We need 200,000 covers a year to close the underside of a 40.4 x 20 mm RC servo housing and keep dust off its circuit board. Take z from the underside and x from the middle of the length. The housing above meets the cover at z = 6, where its opening is 38.2 x 17.8 mm, less a screw post in each corner that reaches 2.1 mm inward from the screw's axis. The board, 15.6 mm wide and 0.8 mm thick, runs from x = -15.2 to 17.9 and keeps 2.6 mm clear of the screws' axes. It has its lower face at z = 4.9 and needs 3.5 mm below it for its tallest components, which stand away from the middle and the screws. Four screws with 2 mm shanks and heads 3.3 mm across and 1.2 mm high enter from below at x = ±17.9, y = ±7.7, and must not stand proud. At x = -20.2 a rubber grommet leaves, centred at z = 4.7: its throat is 6.35 x 2.95 mm and is to be squeezed by 0.35 mm each way, and its inner collar is 7.2 x 3.9 x 1 mm.

The components' height sets the floor: at 1.3 mm thick it leaves 3.6 mm under the board. The cover is injection moulded in PA6-GF30, which stands the screws' clamping.

Open corner recesses 1.8 mm deep sink the heads by 0.6 mm. Solid corner posts, 4.2 mm high, carry the clamping from the heads to the seam, and the floor steps up round them to stay 1.3 mm thick over the recesses.

A lip 0.5 mm high and 0.75 mm thick enters the housing with 0.08 mm play. It locates the cover and makes a step in the dust's path. It stops short at the screw posts.

The grommet's notch is 6 mm wide and runs from z = 3.4 to the seam, 2.6 mm high, which gives the 0.35 mm squeeze. A pocket 7.6 mm wide behind it takes the collar.

The sprue feeds the middle of the floor and is cut off flush inside a dimple 0.7 mm deep, so its stub does not stand proud. A pad behind the dimple keeps the floor thickness even and leaves 2.9 mm under the board.

CAD program (CadQuery, mm):

```python
"""Bottom cover."""

from math import radians, tan
import cadquery as cq

case_l, case_w, corner_r = 40.4, 20, 0.5
case_x = 10  # middle of the case, from the output axis
lead_end = case_x - case_l / 2
draft = 0.5
edge_r = 0.2
lower_seam, upper_seam = 6, 27.6
wall = 1.2
inner_r, floor_r = 0.6, 0.3  # inside corners: upright, and where a wall meets its floor
lip_t, lip_play = 0.75, 0.08  # locating lip
screw_inset = 2.3
screw_dx, screw_dy = case_l - 2 * screw_inset, case_w - 2 * screw_inset
screw_hole_d = 2.2
post_r = 2.1
lead_in = 0.3
belly_h, belly_in = 3.8, 1.4  # rounded lower edges
recess_r, recess_h = 2.6, 1.8
dimple_d, dimple_h, sprue_d, sprue_taper = 2.6, 0.7, 1.4, 1  # the sprue is cut off flush in the dimple
floor_t, lower_lip_h = 1.3, 0.5
lead_z = 4.7
notch_w, collar_w, collar_h, collar_t = 6, 7.2, 3.9, 1
notch_h = 2 * (lower_seam - lead_z)
slope = tan(radians(draft))
screw_places = [(case_x + i * screw_dx / 2, j * screw_dy / 2) for i in (-1, 1) for j in (-1, 1)]


def case_plan(z, inset=0, radius=corner_r):
    plan = cq.Sketch().rect(case_l - 2 * inset, case_w - 2 * inset).vertices().fillet(radius).reset()
    return cq.Workplane("XY", origin=(case_x, 0, z)).placeSketch(plan)


def corner_plan(z, radius):
    """The four corners of the case, each out to a radius round its screw."""
    size = 12
    plan = (
        cq.Sketch()
        .rarray(screw_dx + size - 2 * radius, screw_dy + size - 2 * radius, 2, 2)
        .rect(size, size)
        .reset()
        .vertices()
        .fillet(radius)
        .reset()
    )
    return cq.Workplane("XY", origin=(case_x, 0, z)).placeSketch(plan)


def lip(z, height, inset):
    """A locating rim that enters the next case piece, between its screw posts."""
    return (
        case_plan(z, inset)
        .extrude(height, taper=draft)
        .faces(">Z")
        .edges()
        .chamfer(edge_r)
        .cut(case_plan(z + height, inset + lip_t).extrude(-height, taper=draft))
        .cut(corner_plan(z, post_r + lead_in).extrude(height))
    )


def belly_section(plane, width):
    half, lean = width / 2, 2 * slope * (lower_seam - belly_h)
    return (
        cq.Workplane(plane, origin=(case_x, 0, 0))
        .moveTo(0, lower_seam)
        .lineTo(half, lower_seam)
        .lineTo(half - lean, belly_h)
        .tangentArcPoint((half - belly_in, 0), relative=False)
        .lineTo(0, 0)
        .mirrorY()
    )


def notch_plan():
    side, sill, top = notch_w / 2, lead_z - notch_h / 2, lower_seam + wall
    return (
        cq.Workplane("YZ", origin=(lead_end, 0, 0))
        .polyline([(0, sill), (side, sill), (side, lower_seam - 2 * lead_in), (side + lead_in, lower_seam), (side + lead_in, top), (0, top)])
        .mirrorY()
    )


lip_inset = wall - slope * (upper_seam - lower_seam) / 2 + lip_play
room = (
    case_plan(lower_seam, lip_inset + lip_t, inner_r)
    .extrude(floor_t - lower_seam, taper=2 * draft)
    .faces("<Z")
    .edges()
    .fillet(floor_r)
    .cut(corner_plan(floor_t, recess_r + wall).extrude(recess_h))
    .cut(corner_plan(floor_t, post_r + 0.1).extrude(lower_seam - floor_t, taper=2 * draft))
)
cover = (
    belly_section("XZ", case_l)
    .extrude(case_w, both=True)
    .intersect(belly_section("YZ", case_w).extrude(case_l, both=True))
    .edges()
    .filter(lambda e: e.BoundingBox().zlen > 1)
    .fillet(corner_r)
    .cut(room)
    .union(lip(lower_seam, lower_lip_h, lip_inset))
)

# Screw recesses and holes
cover = cover.cut(corner_plan(0, recess_r).extrude(recess_h))
cover = cover.cut(
    cq.Workplane("XY", origin=(0, 0, lower_seam))
    .pushPoints(screw_places)
    .circle(screw_hole_d / 2 + 0.1)
    .extrude(-lower_seam, taper=2 * draft)
)

# Notch for the grommet's throat, with a lead-in, and pocket for its collar
cover = cover.cut(notch_plan().extrude(1.5 * wall, both=True))
cover = cover.cut(
    cq.Workplane("XY", origin=(lead_end + lip_inset - lip_play + collar_t, 0, lower_seam + lower_lip_h))
    .rect(2 * collar_t, collar_w + 0.4)
    .extrude(lead_z - collar_h / 2 - 0.2 - lower_seam - lower_lip_h, taper=draft)
)

# Gate dimple round the root of the sprue, with a pad behind it that keeps the floor even
pad = cq.Solid.makeCone(dimple_d / 2 + 2 * wall, dimple_d / 2 + wall / 2, dimple_h, cq.Vector(case_x, 0, floor_t))
dimple = cq.Solid.makeCone(dimple_d / 2, dimple_d / 2 - 0.05, dimple_h, cq.Vector(case_x, 0, 0))
sprue = cq.Solid.makeCone(sprue_d / 2, sprue_d / 2 + dimple_h * tan(radians(sprue_taper)), dimple_h, cq.Vector(case_x, 0, 0))
cover = cover.union(cq.Workplane(obj=pad)).cut(cq.Workplane(obj=dimple)).union(cq.Workplane(obj=sprue))

result = cover
```
